A soft mouthpiece is needed, 400 a year, to shield the toothed metal end of a fire monitor's nozzle sleeve from knocks during fitting and cleaning. It sits in a groove of 126 mm diameter and 10 mm width, between a 140 mm flange behind and a 131 mm bead in front; measured from the groove's rear wall, the metal teeth end at 64 mm, and in fog the outer edge of the water spreads at 45°, its radius always 3 mm less than the distance forward, and must not touch the mouthpiece. It lives for years in damp halls and has to go on and come off without tools.

It must give under a knock and stretch into its groove, so it is moulded in EPDM, which stands water and ageing well. The 125.6 mm bore has to pass the 131 mm bead, a stretch of 4.3%, which hands can manage. A 10 mm thick inner flange then fills the groove.

The length is 85 mm, so the rubber stands 21 mm ahead of the teeth and meets an obstacle first.

The fog decides the flare. At 85 mm its edge has a radius of 82 mm. The tip widens from 148 to 188 mm outside, and with a 6 mm wall the mouth is 88 mm in inner radius, which leaves 6 mm. A straight tube of the rear diameter would stand in the spray.

The cone also opens steadily towards the mouth, so the mould's core draws straight out. The lip is rounded.

The part in FreeCAD (millimetres):

```python
"""Tip."""

import math

import FreeCAD as App
import Part
from FreeCAD import Vector

TIP_S, TIP_END, TIP_REAR_D, TIP_D, TIP_WALL, TIP_SEAT_D, TIP_SEAT_W = 548, 633, 148, 188, 6, 126, 10
TIP_L = TIP_END - TIP_S

inner_rear = TIP_REAR_D + (TIP_D - TIP_REAR_D) * TIP_SEAT_W / TIP_L - 2 * TIP_WALL


def corner_arc(before, corner, after, radius):
    """Arc that rounds a corner of the section."""
    u = (before - corner).normalize()
    v = (after - corner).normalize()
    half = u.getAngle(v) / 2
    bisector = (u + v).normalize()
    setback = radius / math.tan(half)
    middle = corner + bisector * (radius / math.sin(half) - radius)
    return Part.Arc(corner + u * setback, middle, corner + v * setback)


p1 = Vector(TIP_SEAT_D / 2 - 0.2, 0, 0)
p2 = Vector(TIP_REAR_D / 2, 0, 0)
p3 = Vector(TIP_D / 2, 0, TIP_L)
p4 = Vector(TIP_D / 2 - TIP_WALL, 0, TIP_L)
p5 = Vector(inner_rear / 2, 0, TIP_SEAT_W)
p6 = Vector(TIP_SEAT_D / 2 - 0.2, 0, TIP_SEAT_W)

rear = corner_arc(p1, p2, p3, 5)
front_outer = corner_arc(p2, p3, p4, 2.5)
front_inner = corner_arc(p3, p4, p5, 2.5)
seat = corner_arc(p4, p5, p6, 2)

section = Part.Wire([
    Part.LineSegment(p1, rear.StartPoint).toShape(),
    rear.toShape(),
    Part.LineSegment(rear.EndPoint, front_outer.StartPoint).toShape(),
    front_outer.toShape(),
    Part.LineSegment(front_outer.EndPoint, front_inner.StartPoint).toShape(),
    front_inner.toShape(),
    Part.LineSegment(front_inner.EndPoint, seat.StartPoint).toShape(),
    seat.toShape(),
    Part.LineSegment(seat.EndPoint, p6).toShape(),
    Part.LineSegment(p6, p1).toShape(),
])
tip = Part.Face(section).revolve(Vector(0, 0, 0), Vector(0, 0, 1), 360)

result = tip
Part.show(result)
```
